The lid plate of a truck's upper cover joins a bent sheet band, 650 mm wide outside, along its front and sides. Take the front face of the frame's rear wall, at the centre line, as datum. The band's front is 253 mm ahead, its flat 380 mm wide, its corners cut back 40 mm. The plate lies on the wall's 12 mm top edge and on two bulkheads whose inner faces are 156 mm out. A battery of 294 x 148 mm, centred 134 mm ahead, must lift out, as must its 334 x 30 mm strap, 157 mm ahead. A hatch is screwed down through the plate with M5 into the bulkheads, 160 mm out, 18 and 201 mm ahead. Two M5 threads in the wall's edge, 260 mm out, take the cover itself. Upright posts occupy the rear corners from 300 mm out, up to 38 mm ahead. 200 a year.

This plate is mostly a frame round a hole, supported by bulkheads and wall, so 2 mm DC01 is enough. It is laser-cut flat and welded to the band. Folding the band's five faces down from the plate would leave open corners to close.

The opening is 306 x 218 mm. It gives the battery 6 mm at each end and starts flush with the wall. It also leaves the plate resting on the bulkheads' full width. At the strap the opening widens to a slot of 338 x 34 mm, so strap and screws lift straight out with the cover in place.

The hatch's four screws pass through 5.5 mm holes into the bulkheads and clamp the plate too. Only two more screws, into the wall, are needed on top. At the posts the plate steps in and keeps 1 mm clear. The corners along the band are rounded to 5 mm, and the edges are broken on both faces before powder coating.

CAD program (CadQuery, mm):

```python
"""Cover top. The origin is on the centre line, 38 mm ahead of the rear wall's front face; -y points ahead, and z = 0 is the plate's underside."""

import cadquery as cq

SIDES = (1, -1)
CLEAR = {3: 3.4, 4: 4.5, 5: 5.5, 6: 6.6, 8: 9, 10: 11}  # ISO 273 medium
HEAD_HALF = 325
FRONT_Y, FRONT_HALF, CORNER_Y, SIDE_END_Y, TOP_END_Y = -215, 190, -175, -2, 55
COVER_T = 2
COVER_R = 3
OPENING_HALF, OPENING_Y = 153, -180
HATCH_SCREW_Y, COVER_SCREW_X = (-163, 20), 260
WALL_Y, WALL_T, WALL_HALF = 38, 12, 300
PLATE_T = 8
BULKHEAD_X = 156
DECK_SCREW_X = BULKHEAD_X + PLATE_T / 2
STRAP_Y = -119
STRAP_W = 30
STRAP_L = 2 * DECK_SCREW_X + 14


def window(x, y, w, h, r):
    return (
        cq.Workplane("XY")
        .box(w, h, COVER_T, centered=(True, True, False))
        .edges("|Z")
        .fillet(r)
        .translate((x, y, 0))
    )


def mirrored(points):
    """The right half of an outline, and its image."""
    return points + [(-x, y) for x, y in points[::-1]]


# The right half of the cover's plan, from the rear to the front
HALF_PLAN = [
    (WALL_HALF - 1, TOP_END_Y),
    (WALL_HALF - 1, SIDE_END_Y),
    (HEAD_HALF, SIDE_END_Y),
    (HEAD_HALF, CORNER_Y),
    (FRONT_HALF, FRONT_Y),
]
HATCH_SCREWS = [(s * DECK_SCREW_X, y) for s in SIDES for y in HATCH_SCREW_Y]
COVER_SCREWS = [(s * COVER_SCREW_X, WALL_Y + WALL_T / 2) for s in SIDES]

plate = cq.Workplane("XY").polyline(mirrored(HALF_PLAN)).close().extrude(COVER_T)
plate = (
    plate.edges("|Z")
    .edges(
        cq.selectors.BoxSelector(
            (-HEAD_HALF - 1, FRONT_Y - 1, -1),
            (HEAD_HALF + 1, SIDE_END_Y - 1, COVER_T + 1),
        )
    )
    .fillet(COVER_R + COVER_T)
)
plate = plate.edges("|Z and >Y").fillet(3)

opening = window(0, (OPENING_Y + WALL_Y) / 2, 2 * OPENING_HALF, WALL_Y - OPENING_Y, 2)
strap = window(0, STRAP_Y, STRAP_L + 4, STRAP_W + 4, 5)  # the battery strap and its screws lift straight out
screws = (
    cq.Workplane("XY")
    .pushPoints(HATCH_SCREWS + COVER_SCREWS)
    .circle(CLEAR[5] / 2)
    .extrude(COVER_T)
)

result = plate.cut(opening).cut(strap).cut(screws)
```
